In a chiller, hot R134a gas flows from a compressor to a tee before the condenser. The compressor shakes on rubber mounts, while the tee is fixed. The line between them must not crack.

- Coordinates in mm from the bench, mid-front: x right, y back, z up.
- Compressor outlet: a socket of 6.1 bore that opens rearward at x -50, y 392, z 110.
- Tee: a socket of 6.1 bore that opens rearward at x -140, y 175, z 90.
- Both joints are brazed, with 8 mm of overlap.
- An insulated pipe loops round the outlet between y 385 and 413. The way through it is open from z 94 to 176.
- Cabinet walls: x -186 and y 439.
- Design pressure: 20 bar.
- One for each unit, 1,500 a year.

The shortest line would be stiff, and the compressor would work its brazed ends until one cracked. I make the line longer on purpose. From the outlet it runs back to y 422, climbs 80 mm, crosses 90 mm to the left, drops 100 mm and runs 255 mm forward to the tee. It has long legs in all three directions, so whichever way the compressor moves, some of them lie across the movement and bend.

Soft copper tube suits this: it bends cold and brazes readily. At 6 mm outside it fits both sockets with 0.05 mm a side. The wall is 0.8 mm, and 20 bar stresses it by only 2 x 2.2 / 0.8 = 5.5 MPa.

All four bends have a radius of 12 mm, two diameters, so one tool makes them all. Both ends are straight where they enter their sockets.

The loop stands behind the insulated pipe with 6 mm to spare, and 14 mm in front of the rear wall, so it can shake without touching either.

The model, in build123d:

```python
"""Discharge line."""

from build123d import *

FIN_T = 0.2
FIN_PITCH = 3
FIN_COUNT = 101
FIN_HALF = ((FIN_COUNT - 1) * FIN_PITCH + FIN_T) / 2
VALVE_BODY = (20, 28, 26)
HOT_TEE = Vector(VALVE_BODY[0] / 2 - FIN_HALF, 162, 90)
DISCHARGE_AT = Vector(-50, 384, 110)
LOOP_Y = 422
LOOP_Z = 190
DISCHARGE_LINE = (6, 0.8, 12, [DISCHARGE_AT, (DISCHARGE_AT.X, LOOP_Y, DISCHARGE_AT.Z), (DISCHARGE_AT.X, LOOP_Y, LOOP_Z), (HOT_TEE.X, LOOP_Y, LOOP_Z),
                               (HOT_TEE.X, LOOP_Y, HOT_TEE.Z), HOT_TEE + (0, 5, 0)])


def swept(d, wall, path):
    with BuildPart() as part:
        with BuildSketch(Plane(path @ 0, z_dir=path % 0)):
            Circle(d / 2)
            Circle(d / 2 - wall, mode=Mode.SUBTRACT)
        sweep(path=path)
    return part.part


def pipe(d, wall, radius, corners):
    with BuildLine() as path:
        FilletPolyline(*corners, radius=radius)
    return swept(d, wall, path.wire())


result = pipe(*DISCHARGE_LINE)
```
